A silicone flap, 1.5 mm thick and 141 mm long, closes the inlet duct of a pool vacuum, and this part must press the flap's fixed edge evenly onto a rib that runs through the fixing points, level with the duct's rim. Measured from the middle of three fixing points, which lie 56 mm apart in a line, the flap reaches 6 mm behind the line and 27 mm in front, where it must be free to lift by 60°; at each point a Ø5.2 collar stands 1.2 mm above the rib, with a pilot for a 2.9 mm screw whose head is Ø5.5. It lives in chlorinated water, and 60,000 are needed a year.

Even pressure between screws 56 mm apart is a matter of stiffness. The bar is an ABS strip, 138 × 9 mm and 2.2 mm thick. Two ribs 1.3 mm thick stand 8 mm above it and make it some forty times as stiff in bending. They run 3.6 mm in front of the screw line and 3.6 mm behind it, just clear of the screw heads. The flap bends in front of the strip and leans forward even at 60°, so it stays clear of the front rib.

The flat underside lands on the three collars. They stop it 1.2 mm above the rib, so at the screws the flap is squeezed by a fifth, or 0.3 mm, however hard they are driven. Midway between them only the bar's stiffness keeps up the squeeze. Silicone with a modulus of about 2 MPa, squeezed by a fifth on a rib 1.8 mm wide at its top, pushes back with some 0.7 N/mm. Even if each screw holds the bar level, that push would bow a bar with one rib 2.8 mm high by 0.7 × 56⁴ / (384 × 2200 × 29) = 0.28 mm, nearly the whole squeeze; as the push eases with the bow, about half the squeeze would be left. One taller rib wouldn't cure it: the push would lie 3.6 mm to its side and twist the strip, which would lift at the screw line by 0.7 × 3.6² × 56² / (8 × 800 × 37) = 0.12 mm. With a rib on each side the push lies midway between them, and the bow is 0.7 × 56⁴ / (384 × 2200 × 350) = 0.02 mm. It stays under 0.05 mm even if the outer screws don't hold the bar level, so at least five sixths of the squeeze is left everywhere. The screws need a driver bit no thicker than 5.5 mm to pass between the ribs. Three Ø3.2 holes pass the screws.

It is injection moulded and parted on that flat underside, with the core carrying the pins for the holes.

CAD program (CadQuery, mm):

```python
"""Flap bar."""

import cadquery as cq

DRAFT = 1
CLEAR = 3.2
MOUTH = (136, 16)
FLAP_SCREW_PITCH = 56
BAR_T = 2.2

plan = cq.Sketch().rect(MOUTH[0] + 2, 9).vertices().fillet(2)
bar = cq.Workplane("XY").placeSketch(plan).extrude(BAR_T, taper=DRAFT)

# The flap pushes midway between two ribs, so that the bar hardly bows and doesn't twist
ribs = (
    cq.Workplane("XY", origin=(0, 0, BAR_T - 1))
    .pushPoints([(0, y) for y in (-3.6, 3.6)])
    .rect(MOUTH[0], 1.3)
    .extrude(9, taper=0.6)
)

flap_screws = (
    cq.Workplane("XY")
    .rarray(FLAP_SCREW_PITCH, 1, 3, 1)
    .circle(CLEAR / 2)
    .extrude(BAR_T)
)

result = bar.union(ribs).cut(flap_screws)
```
